A spray head on our drone spins a cone to make mist. This part houses its motor and brings the liquid to it. Datum: the head's axis, z up, z = 0 at the rim of the spray shield.

- Above: a lid with an M35 x 1 male thread, 5 mm long, seats at z = 50. The head must open here for service.
- Liquid: a valve with an M5 thread, 4 mm long, stands inside and ends at z = 37. Below it a 3 mm steel tube drops to z = -16 through the motor's hollow shaft, with only 0.4 mm of room all round.
- Motor: 28 mm across and 20 mm long, foot uppermost at z = 8, with two M3 threads 9.5 mm off axis. It takes 45 W and has sealed bearings; its lead comes from above.
- Below: the plastic shield fits over your outside, 37 mm across, down to z = -7.

The head may be knocked sideways with 100 N at its lower end, z = -21. Pesticides and rotor wash. 1,200 a year.

The feed tube has 0.4 mm of room in a spinning shaft, so it must be concentric with the motor. That calls for turning, and the motor's heat calls for metal: anodised 6061.

The barrel is a 37 mm tube with a 34 mm bore, closed by a 3 mm bulkhead. The motor hangs under it, and its heat flows through the bulkhead to the outer wall, into the rotor wash. The motor's foot sits in a 28.05 mm pilot, 2 mm deep. The tube is pressed into a 2.97 mm seat on the axis above it. Both can be cut from below in one chucking, which keeps them in line.

Above the bulkhead a 12 mm boss, 7 mm high, has the M5 thread for the valve. Two 3.4 mm holes pass the motor's screws, and its lead goes through one of two 5 mm holes.

The top has the M35 x 1 thread. Only 1 mm of wall is left outside it, but 100 N at the lower end bends it with about 6.5 N m, which is 7 MPa.

The part in build123d (millimetres):

```python
"""Atomizer barrel. The motor hangs under its bulkhead, which leads the heat out into the rotor's wash. The valve stands on the boss above."""

import math
from build123d import *

LEAD_IN = 0.5
CLEAR = {2: 2.4, 3: 3.4, 4: 4.5, 5: 5.5}
PITCH = {2: 0.4, 3: 0.5, 4: 0.7, 5: 0.8}
BARREL_D = 37
BARREL_H = 52
BARREL_BORE, BARREL_Z, BULKHEAD, POCKET_D, FEED_BOSS = 34, -7, (8, 11), 33, (12, 18)
LID_T = 2
LID_THREAD = (35, 1, 5)
FEED_TUBE = (3, 2.2, 27)
VALVE_THREAD = 5
VALVE_DRILLED = 6.3
SPRAY_SCREW_Y = 9.5
SPRAY_LEAD_HOLE = (13.5, 5)
SPRAY_MOTOR = (28, 20, 6)  # diameter, length, hollow shaft
FEED_SEAT, FEED_CORE, SPRAY_PILOT, PILOT_Z, PILOT_EASE = FEED_TUBE[0] - 0.03, 2.7, SPRAY_MOTOR[0] + 0.05, BULKHEAD[0] - 2, 0.3


def on_circle(radius, angles):
    return [(radius * math.cos(math.radians(a)), radius * math.sin(math.radians(a))) for a in angles]


def turned(points):
    """A solid of revolution about z from its (radius, height) corners; a third number rounds the corner."""
    with BuildPart() as solid:
        with BuildSketch(Plane.XZ) as section:
            Polygon(*[corner[:2] for corner in points], align=None)
            for r, z, blend in (corner for corner in points if len(corner) > 2):
                fillet(section.vertices().sort_by_distance((r, z))[0], blend)
        revolve(axis=Axis.Z)
    return solid.part


def ring(outside, inside, height):
    with BuildPart() as part:
        with BuildSketch():
            Circle(outside / 2)
            Circle(inside / 2, mode=Mode.SUBTRACT)
        extrude(amount=height)
    return part.part


BARREL_TOP = BARREL_H - LID_T
SPRAY_SCREWS, SPRAY_LEAD_HOLES = on_circle(SPRAY_SCREW_Y, (90, 270)), on_circle(SPRAY_LEAD_HOLE[0], (0, 180))

out, bore, (major, pitch, long), (under, over), (boss, top) = BARREL_D / 2, BARREL_BORE / 2, LID_THREAD, BULKHEAD, FEED_BOSS
end, tube, pilot, core = BARREL_TOP - long - pitch, FEED_SEAT / 2, SPRAY_PILOT / 2, (5 - PITCH[5]) / 2
with BuildPart() as barrel:
    add(turned([(bore, BARREL_Z), (out - LEAD_IN, BARREL_Z), (out, BARREL_Z + LEAD_IN), (out, BARREL_TOP), (major / 2, BARREL_TOP), (major / 2, end), (bore, end), (bore, top),
                (5 / 2, top), (5 / 2, top - VALVE_THREAD), (core, top - VALVE_THREAD), (core, top - VALVE_DRILLED), (FEED_CORE / 2, top - VALVE_DRILLED),
                (FEED_CORE / 2, over), (tube, over), (tube, under + PILOT_EASE), (tube + PILOT_EASE, under),
                (pilot, under), (pilot, PILOT_Z + PILOT_EASE), (pilot + PILOT_EASE, PILOT_Z), (bore, PILOT_Z)]))
    with Locations((0, 0, over)):
        add(ring(POCKET_D, boss, top - over), mode=Mode.SUBTRACT)
    with BuildSketch(Plane.XY.offset(PILOT_Z)):
        for places, d in ((SPRAY_SCREWS, CLEAR[3]), (SPRAY_LEAD_HOLES, SPRAY_LEAD_HOLE[1])):
            with Locations(*places):
                Circle(d / 2)
    extrude(amount=over - PILOT_Z, mode=Mode.SUBTRACT)

result = barrel.part
```
